Inside a drone's hull a battery tray stands 41 mm above the deck, and this upright part, one of a pair, carries it across the aircraft, helped by four posts nearby. It stands between a circuit board and a radio box, in a gap 18 mm wide and 240 mm long, and many leads up to 3.5 mm thick must cross its line; the 2 mm deck has two slots for it, each 23 x 2.2 mm, centred 50 mm to either side of the middle. A hard landing presses up to 360 N on its top, spread along its length, if the posts take nothing, and 480 are needed a year.

A plate on edge carries this load with the least material, so the rib is routed from 2 mm phenolic laminate, 220 mm long and 41 mm high. Two 20 mm tabs drop into the deck's slots and are bonded. They end 0.2 mm short of the deck's underside, and small round reliefs beside them let the long edge sit flat.

Three windows are 29 mm high: one of 88 mm in the middle lets leads through, and two of 46 mm save weight. The 12 mm webs between them stand right over the tabs.

The weakest place is the 6 mm strip over the middle window. With 360 N over 220 mm it carries 1.64 N/mm, and as a built-in beam 1.64 x 88² / 12 / 12 mm³ = 88 MPa at its ends. That is high for this laminate, but the windows' 6 mm corner radii thicken the strip just there, and the posts take part of the load.

The part in build123d (millimetres):

```python
"""Rib, drawn lying flat: x runs along it, y up from the deck's top, z through its thickness.
The heights named _Z count from the plane of the drone's arms, above the tray."""

from build123d import *

WALL = 3
BELLY_Z = -66
PLATE_T = 2
DECK_Z = BELLY_Z + WALL
DECK_TOP = DECK_Z + PLATE_T
RIB_L = 220
RIB_TAB = 20
RIB_TAB_Y = 50
RIB_WINDOWS = ((-79, 46), (0, 88), (79, 46))  # middle, width
TRAY_Z = -20
MIN = Align.MIN
MID = Align.CENTER
CUT = Mode.SUBTRACT

# Stands across the deck on two tabs and carries the tray; the leads pass its windows
height = TRAY_Z - DECK_TOP
with BuildPart() as rib:
    with BuildSketch() as outline:
        Rectangle(RIB_L, height, align=(MID, MIN))
        fillet(outline.vertices(), 3)
        with Locations((RIB_TAB_Y, 0), (-RIB_TAB_Y, 0)):
            Rectangle(RIB_TAB, 2 * PLATE_T - 0.4)
            with Locations((RIB_TAB / 2 + 1.1, 0), (-RIB_TAB / 2 - 1.1, 0)):  # reliefs, so that the rib seats
                Circle(1.1, mode=CUT)
        for middle, width in RIB_WINDOWS:
            with Locations((middle, height / 2)):
                RectangleRounded(width, height - 12, 6, mode=CUT)
    extrude(amount=PLATE_T)

result = rib.part
```
